Background: a robot arm swings a camera past people. This piece is the straight link between the end fittings at its shoulder and its elbow.

Requirements:
- The fittings' shoulders face each other 225 mm apart.
- From each shoulder a spigot 69.9 mm across and 25 mm long points towards the other. The joint is glued, with a 0.1 mm gap on the diameter.
- Each spigot has a 4 mm cross-pin hole, 12.5 mm from its shoulder. Both holes face the same side. The pin sets the angle only; the shoulder must set the length.
- The fittings are 80 mm across at the shoulders; the link should not stand out beyond them.
- Bending or twist of up to 72 N m, if a joint's brake closes in motion. Sag matters, as it shakes the picture.
- Wires run inside.
- Build cost counts; 150 a year.

A round tube suits bending, twist and wires at once. I saw it from extruded 6061-T6, 75 mm outside with a 3 mm wall, and face it to 225 mm. Carbon fibre would be lighter, but it costs more and the stress is low.

Extruded bores are not accurate enough for a 0.1 mm glue gap, so both ends are bored to 70 mm, 26 mm deep. That is 1 mm deeper than the spigot, so the spigot's shoulder meets the tube's end first. The wall there is 2.5 mm, and 72 N m of bending gives 72,000/9,990 = 7 MPa. As twist it gives half that.

Each pin passes through a slot 4.04 mm wide and 5.04 mm long, with its length along the tube. The width sets the angle. The extra length gives the pin 0.5 mm each way, so it cannot hold the shoulder off its seat. Both slots are cut in one set-up, which keeps the two end fittings in line.

CAD program (build123d, mm):

```python
"""Upper arm tube."""

from collections import namedtuple
from types import SimpleNamespace
from build123d import *

UPPER_ARM = 375
SEAM = 1  # running gap between two links
SLIP = 0.04  # play of a cross pin across the width of its slot
NIP = 0.2  # a clamping ring stands this far off its seat, so that its screws squeeze the bearing
EDGE = 0.5  # lead-in chamfer
LARGE = SimpleNamespace(
    name="Large", barrel=96, stub=95, cap=8, cap_round=2, neck=92,
    core=88, chamber=78, window=54, cap_seat=90, cap_spigot=11, cap_bore=80, cap_wall=2, cap_screw=8,
    rim=76, rim_high=12, recess=54, link_m=4, link_screw=16, link_n=8, link_start=22.5, dowel=4, dowel_r=32.5,
    m=3, ring_n=8, ring_pcd=83, ring_screw=20, head=90, head_deep=18, seat_deep=29,
    main=(60, 76, 8), main_deep=6.5, main_lip=2.5, seal=(64, 72, 4), ring_thick=3, clamp_pcd=48, clamp_screw=8,
    gear=20, spline=70, spline_wide=7.5, spline_pcd=62, spline_n=12, spline_hole=3.5, spline_screw=12, teeth=50.8,
    cup_long=21.3, boss=32, boss_thick=4.3, boss_pcd=24, boss_n=8, boss_m=3, boss_screw=10, hub_long=2,
    motor=(60, 14), motor_long=23, motor_bore=43, air_gap=0.6, rotor_bore=33, motor_rim=1.8, slots=18, poles=20,
    ball="6805", journal=25, ball_od=37, ball_wide=7, ball_inner=28.8, ball_outer=33.2, wave=0.6,
    shaft_bore=18, flat=1, clip=(23.9, 1.2, 29.8), case=72, pilot=71, case_screw=8, shield=5.5, shield_pcd=66, shield_screw=14,
    tube=16, tube_wall=1, tube_stock=17, sleeve=18.5, v_ring=(23, 4.5), backing=(18, 25, 1), magnets=(29, 48), nonius=22.5, read_gap=0.4, jack_pcd=35,
    brake=56, brake_long=12, brake_hub=30, brake_bore=31, lead_r=28.5, lead_hole=9, pillar=17, pillar_af=5.5,
    board=76, board_hole=14, notch=(33, 14), plugs=((-24, 0), (16, 0)), motor_plug=(27.7, 3.5), lead_rim=36.2, wire=2.6, lead=1.6,
    series="high-torque CSG type", ratio=120, rated=52, peak=72, speed=150, torque=0.7, brake_torque=0.6,  # N m and degrees a second
)
SMALL = SimpleNamespace(
    name="Small", barrel=68, stub=67, cap=7, cap_round=1.5, neck=64,
    core=60, chamber=54, window=32, cap_seat=62, cap_spigot=10, cap_bore=55, cap_wall=1.5, cap_screw=6,
    rim=51, rim_high=10, recess=33, link_m=3, link_screw=12, link_n=6, link_start=0, dowel=3, dowel_r=21,
    m=2.5, ring_n=6, ring_pcd=57, ring_screw=14, head=63, head_deep=12.5, seat_deep=22,
    main=(40, 51, 5), main_deep=5, main_lip=2, seal=(43, 48, 3), ring_thick=2, clamp_pcd=29, clamp_screw=8,
    gear=11, spline=40, spline_wide=5, spline_pcd=35, spline_n=6, spline_hole=2.9, spline_screw=10, teeth=27.94,
    cup_long=17.2, boss=17.5, boss_thick=2.4, boss_pcd=12.5, boss_n=6, boss_m=2, boss_screw=6, hub_long=1.6,
    motor=(40, 8), motor_long=15.2, motor_bore=25.5, air_gap=0.4, rotor_bore=17, motor_rim=1.5, slots=12, poles=14,
    ball="6801", journal=12, ball_od=21, ball_wide=5, ball_inner=14.9, ball_outer=18.1, wave=0.5,
    shaft_bore=8.5, flat=0.7, clip=(11.5, 1, 15.4), case=50, pilot=46, case_screw=6, shield=4, shield_pcd=45, shield_screw=10,
    tube=7, tube_wall=0.5, tube_stock=7.5, sleeve=8.6, v_ring=(11.5, 3), backing=(8, 14, 1), magnets=(23.5, 38), nonius=16.4, read_gap=0.8, jack_pcd=28,
    brake=32, brake_long=10, brake_hub=15.5, brake_bore=20.5, lead_r=17.5, lead_hole=6, pillar=15, pillar_af=4,
    board=52, board_hole=6, notch=(20.5, 9), plugs=((-17.5, -2.5), (11, 1)), motor_plug=(20.4, 2.54), lead_rim=25.4, wire=1.4, lead=0.8,
    series="CSF type", ratio=100, rated=5, peak=10, speed=180, torque=0.1, brake_torque=0.14,  # N m and degrees a second
)
COUNTERFACE_WALL = 1.5
READER = 0.9  # height of the nonius chip
for j in (LARGE, SMALL):  # the stack along the axis, from the output inward
    j.shoulder = j.barrel / 2 + SEAM  # from a barrel's axis to the neck on its stub
    j.offset = j.shoulder + j.rim_high + SEAM  # and to the next housing's front face
    j.link_z = SEAM + j.rim_high / 2
    j.floor = 2  # of the recess in the output flange
    j.main_z = -j.main_deep - j.main[2]
    j.ring_z = -j.main_deep + j.ring_thick
    j.head_z = -j.main_deep - 1 - NIP
    j.boss_z = j.main_z - j.m - 1
    j.spline_z = j.boss_z - j.cup_long
    j.web_z = j.spline_z - j.spline_wide
    j.front_z = j.web_z - j.hub_long - j.ball_wide  # rear side of the front motor bearing
    j.coil = (j.motor_long - j.motor[1]) / 2
    j.stack_z = j.front_z - 1.2 - j.coil  # front side of the laminations
    j.rotor_z = j.stack_z - j.motor[1] - 2  # rear side of the rotor
    j.rear_z = j.rotor_z - 1.5 - j.ball_wide  # rear side of the rear motor bearing
    j.case_z = j.stack_z - j.motor[1] - j.coil - 3
    j.shield_z = j.case_z - j.shield
    j.brake_z = j.shield_z - j.brake_long
    j.board_z = j.shield_z - j.pillar
    j.magnet_z, j.nonius_z = j.board_z + 2, j.board_z + READER + j.read_gap  # faces of the two encoder rings
    j.sleeve_z = j.boss_z - j.boss_thick + 0.2  # the output flange's sleeve ends inside the flexspline's boss, short of the screws' heads
    j.v_ring_z = j.boss_z - j.boss_thick - j.boss_m - j.backing[2]  # the V-ring's back bears on a ring that lies on those heads
    j.lip_z = j.v_ring_z - j.v_ring[1]
    j.nose_z, j.tail_z = j.lip_z - COUNTERFACE_WALL, j.brake_z + 0.5  # ends of the rotor shaft
    j.flats_z = (j.web_z - 0.5, j.shield_z + 0.5)  # where its two flats end
    j.case_screw_z = (j.front_z + j.stack_z) / 2
    j.skirt_z = j.case_screw_z - 1.6 * j.m  # where gear case and drive case meet
ARM_TUBE = 75
TUBE_WALL = 3
TUBE_SPIGOT = 25
COLLAR_HIGH = 13
SEAT_WALL = 2.5
TUBE_PIN = (4, 6)
ARM_PIN_ANGLE = 180
PIN_SLOT, PIN_FLOAT = TUBE_PIN[0] + SLIP, 0.5  # width of a cross pin's slot, and the pin's room each way along the tube


def spokes(count, diameter, z, start=0):
    """Places round a cylinder; each one's z points radially outward."""
    return [Rot(0, 0, start + 360 * k / count) * Pos(diameter / 2, 0, z) * Rot(0, 90, 0) for k in range(count)]


def section(corners):
    """Half section of a turned piece from (diameter, z) corners. A third number chamfers the corner, or rounds it if negative."""
    with BuildSketch(Plane.XZ) as half:
        Polygon(*dict.fromkeys((c[0] / 2, c[1]) for c in corners), align=None)
        for d, z, size in (c for c in corners if len(c) == 3):
            corner = half.vertices().sort_by_distance((d / 2, z, 0))[0]
            chamfer(corner, size) if size > 0 else fillet(corner, -size)
    return half.sketch


def tube_seat(tube):
    return tube - 2 * SEAT_WALL


LinkTube = namedtuple("LinkTube", "d long pin_angle")
UPPER_TUBE = LinkTube(ARM_TUBE, UPPER_ARM - 2 * (LARGE.offset + COLLAR_HIGH), ARM_PIN_ANGLE)


def link_tube_section(tube):
    seat, bore, deep = tube_seat(tube.d), tube.d - 2 * TUBE_WALL, TUBE_SPIGOT + 1  # both ends are faced, and bored H9
    return [(seat, 0, EDGE), (tube.d, 0), (tube.d, tube.long), (seat, tube.long, EDGE), (seat, tube.long - deep), (bore, tube.long - deep - 1), (bore, deep + 1), (seat, deep)]


def pin_places(tube, diameter):
    return [place for z in (TUBE_SPIGOT / 2, tube.long - TUBE_SPIGOT / 2) for place in spokes(1, diameter, z, tube.pin_angle)]


tube = UPPER_TUBE

with BuildPart() as piece:
    revolve(section(link_tube_section(tube)), Axis.Z)
    with BuildSketch(*pin_places(tube, tube.d)):  # the shoulder alone sets a spigot's depth and the pin only its angle; epoxy fills the slot's ends
        SlotCenterToCenter(2 * PIN_FLOAT, PIN_SLOT)
    extrude(amount=-SEAT_WALL - 0.5, mode=Mode.SUBTRACT)

result = piece.part
```
